This part carries a 14 kg fan on its host, and holds the motor's stator and controller. Datum: mounting face, z towards the wheel; x, y seen from behind.

- Host: four M8 on PCD 315 at 45°; 285 mm opening centres it.
- Bearings 47 × 14: z 7–21 (held), z 83–97 (floating, 5 mm spring behind); up to 108 °C.
- Stator core: bore 54, z 32–97.
- Rotor rim Ø140/146 ends at z 19; keep spray out. Rotor's cooling blades: Ø158–194, above z 28.
- Controller housing: Ø222, bore 184, five M5 on PCD 196, one at −90°.
- Board 11 mm behind: M4 at (−77,−2), (12,78), (75,−37), (−2,−50), (47,63), (−27,27); earth (0,−83).
- Power module (60,22), M3 (44,22), (76,22); rectifier (−19.5,57), M3 (−16,57); both seat 3 mm behind.
- Leads: 12 mm grommet, 1.5 mm panel, (24,41); guide's M3 (10,37).
- 7.2 N·m; 3,000 yearly.

One piece has to locate both bearings, carry the core and cool the electronics, so it is die cast in A380. Both bearing seats and the core seat are turned in one chucking, which keeps the air gap even.

The core grips a 54.06 mm seat only from z 32 to 68. Beyond that the tube is relieved to 53.6 mm, so the core can't squeeze the floating bearing. Each bearing seat has a groove for an O-ring, since hot aluminium lets go of a steel ring.

The plate is 5 mm thick. Forty ribs, 20 mm high, stand under the rotor's cooling blades with 3 mm to spare. Twelve webs brace the tube, and four brace the arms. Two rings enclose the rotor's rim as a labyrinth.

Behind, drafted posts and pads bring board and power parts to their levels. A recess thins the plate to 1.5 mm for the grommet. Steps of 284.8 mm diameter on the arms centre the fan in its host.

The model, in build123d:

```python
"""Stator flange.

The origin lies on the axis, 76 mm from the mounting face towards the wheel, so the mounting face is at z = -76.
Seen from behind, x runs to the left; only in sketches on BEHIND does it run to the right, as in the brief.
"""

from build123d import *

BORE_R = 70
SKIRT_R = 73
CORE_Z = -44
TUBE_R = 27
CORE_FIT = 0.06
SHAFT_D = 20
BEARING_D, BEARING_W, FRONT_Z, REAR_Z, WAVE_H = 47, 14, 7, -69, 5
CREEP_GROOVE = (49.4, 2)
CREEP_Z = [z + BEARING_W / 2 for z in (FRONT_Z, REAR_Z)]
LEAD_IN = (0.5, 1.5)
TUBE_TOP, SHOULDER_R = FRONT_Z + BEARING_W, 20.5
RELIEF_R, RELIEF_Z = 26.8, -6  # the core does not squeeze the tube round the floating bearing
BORE_GROOVE = (49.5, 1.85)
PLATE_Z, MOUNT_Z, PLATE_R, RIB_Z, RIBS, WEB_Z, WEBS = -71, -76, 111, -51, 40, -59, 12
MOUNT_R, MOUNT_BOSS, ARM_W = 157.5, 18, 26  # four M8 on PCD 315
REGISTER_R, REGISTER_W, REGISTER_H = 142.4, 5, 3  # centres in the host's 285 opening, which the whole controller passes
MOUNTS = PolarLocations(MOUNT_R, 4, 45).locations
LIP_R = 92
PILOT_R, PILOT_H = LIP_R - 0.2, 2
CASE_SCREWS = PolarLocations(98, 5, -90).locations
GROMMET_SINK = 3.5
SINK_R = 10
BOARD_H = 11
STANDOFFS, BOARD_SCREWS = [(-77, -2), (12, 78), (75, -37), (-2, -50)], [(47, 63), (-27, 27)]
POSTS, EARTH, LEADS = STANDOFFS + BOARD_SCREWS, (0, -83), (24, 41)
MODULE_X = 60
MODULE_Y = 22
BRIDGE_X = -19.5
BRIDGE_Y = 57
PAD_H, PADS = 3, [((MODULE_X, MODULE_Y), (41, 17)), ((BRIDGE_X + 2, BRIDGE_Y), (23, 36))]  # set back 3 from the live leads
MODULE_SCREWS, BRIDGE_SCREW = [(MODULE_X - 16, MODULE_Y), (MODULE_X + 16, MODULE_Y)], (BRIDGE_X + 3.5, BRIDGE_Y)
DUCT_SCREW = (10, 37)
DUCT_TAP = 8
OUTWARD = (Align.MIN, Align.CENTER)
BEHIND = Plane((0, 0, MOUNT_Z), x_dir=(-1, 0, 0), z_dir=(0, 0, -1))


def turned(*corners):
    """A solid of revolution about z from corners (r, z) or (r, z, fillet)."""
    with BuildPart() as solid:
        with BuildSketch(Plane.XZ) as section:
            Polygon(*[c[:2] for c in corners], align=None)
            for r, z, radius in (c for c in corners if len(c) == 3):
                fillet(section.vertices().sort_by_distance((r, z, 0))[0], radius)
        revolve(axis=Axis.Z)
    return solid.part


def ring(bore, outside, height):
    return turned((bore / 2, 0), (outside / 2, 0), (outside / 2, height), (bore / 2, height))


def mounting_arms():
    with BuildSketch() as arms:
        with PolarLocations((PLATE_R + MOUNT_R) / 2 - 3, 4, 45):
            SlotCenterToCenter(MOUNT_R - PLATE_R + 6, ARM_W)
    return arms.sketch


def register(stock=0):
    """Four steps of one circle, on the back of the arms."""
    with BuildPart() as steps:
        extrude(Plane.XY.offset(MOUNT_Z) * mounting_arms(), -REGISTER_H, taper=5)
        add(turned((REGISTER_R - REGISTER_W, MOUNT_Z), (REGISTER_R + 2 * stock, MOUNT_Z), (REGISTER_R + stock, MOUNT_Z - REGISTER_H),
                   (REGISTER_R - REGISTER_W + 0.5, MOUNT_Z - REGISTER_H)), mode=Mode.INTERSECT)
    return steps.part


def flange_body():
    seat, bore, spring, rear = TUBE_R + CORE_FIT / 2, BEARING_D / 2, FRONT_Z - WAVE_H, REAR_Z + BEARING_W
    wider, deep = LEAD_IN
    with BuildPart() as flange:
        add(turned((bore + wider, TUBE_TOP), (bore, TUBE_TOP - deep), (bore, spring), (SHOULDER_R, spring), (SHOULDER_R, rear), (bore, rear),
                   (bore, MOUNT_Z + deep), (bore + wider, MOUNT_Z),
                   # a low ring centres the housing
                   (PILOT_R - 2.5, MOUNT_Z), (PILOT_R - 2.2, MOUNT_Z - PILOT_H), (PILOT_R, MOUNT_Z - PILOT_H), (PILOT_R, MOUNT_Z),
                   (PLATE_R, MOUNT_Z), (PLATE_R - 0.2, PLATE_Z),
                   # two rings make a labyrinth with the bell's rim
                   (SKIRT_R + 4.7, PLATE_Z, 1), (SKIRT_R + 4, RIB_Z - 1), (SKIRT_R + 1.5, RIB_Z - 1), (SKIRT_R + 0.8, PLATE_Z, 1),
                   (BORE_R - 0.8, PLATE_Z, 1), (BORE_R - 1.5, RIB_Z), (BORE_R - 3.5, RIB_Z), (BORE_R - 4.2, PLATE_Z, 1),
                   (TUBE_R + 3.8, PLATE_Z, 2), (TUBE_R + 3, CORE_Z), (seat, CORE_Z), (seat, RELIEF_Z - 2), (RELIEF_R, RELIEF_Z), (RELIEF_R, TUBE_TOP)))
        extrude(Plane.XY.offset(MOUNT_Z) * mounting_arms(), 6, taper=2)
        with BuildSketch(Plane.XY.offset(PLATE_Z)):  # cooling ribs
            with PolarLocations(SKIRT_R + 2, RIBS, -90):
                Rectangle(PLATE_R - SKIRT_R - 3, 4, align=OUTWARD)
        extrude(amount=RIB_Z - PLATE_Z, taper=2.5)
        for count, start, end, thick in ((WEBS, TUBE_R + 1, SKIRT_R + 3, 5), (4, SKIRT_R + 2, MOUNT_R, 6)):  # webs brace tube and arms, and lead the heat out
            with BuildSketch(Plane.XY.offset(PLATE_Z)):
                with PolarLocations(start, count, 45):
                    Rectangle(end - start, thick, align=OUTWARD)
            extrude(amount=WEB_Z - PLATE_Z, taper=2.5)
        with BuildSketch(Plane.XY.offset(PLATE_Z)):
            with Locations(*MOUNTS):
                Circle(MOUNT_BOSS / 2)
            with Locations(*CASE_SCREWS):
                Circle(5.7)
        extrude(amount=WEB_Z - PLATE_Z, taper=3)
        with BuildSketch(BEHIND.offset(MOUNT_Z - PLATE_Z)):  # keeps the lead duct's thread blind
            with Locations(DUCT_SCREW):
                Circle(4)
        extrude(amount=-6, taper=3)
        with BuildSketch(BEHIND):  # posts for board and earth
            with Locations(*POSTS, EARTH):
                Circle(4.6)
        extrude(amount=BOARD_H, taper=3)
        with BuildSketch(BEHIND):  # pads under power module and rectifier
            for middle, size in PADS:
                with Locations(middle):
                    RectangleRounded(*size, 3)
        extrude(amount=PAD_H, taper=3)
        back = flange.faces().sort_by(SortBy.AREA)[-1]
        fillet([edge for foot in back.inner_wires().sort_by(SortBy.LENGTH)[:-1] for edge in foot.edges()], 0.8)
        with BuildSketch(BEHIND):  # thinned to the grommet's groove
            with Locations(LEADS):
                Circle(SINK_R)
        extrude(amount=-GROMMET_SINK, taper=10, mode=Mode.SUBTRACT)
        add(register())
    return flange.part


with BuildPart() as flange:
    add(flange_body())
    for places, d, top, depth in ((MOUNTS, 8, 0, WEB_Z - MOUNT_Z), (CASE_SCREWS, 5, 0, 11.5), ([*POSTS, EARTH], 4, BOARD_H, 12),
                                  ([*MODULE_SCREWS, BRIDGE_SCREW], 3, PAD_H, 6.3), ([DUCT_SCREW], 3, 0, DUCT_TAP), ([LEADS], 12, 0, 6)):
        with BuildSketch(BEHIND.offset(top)):
            with Locations(*places):
                Circle(d / 2)
        extrude(amount=-depth, mode=Mode.SUBTRACT)
    add(Pos(0, 0, REAR_Z - BORE_GROOVE[1]) * ring(SHAFT_D, *BORE_GROOVE), mode=Mode.SUBTRACT)
    add([Pos(0, 0, z - CREEP_GROOVE[1] / 2) * ring(SHAFT_D, *CREEP_GROOVE) for z in CREEP_Z], mode=Mode.SUBTRACT)

result = flange.part
```
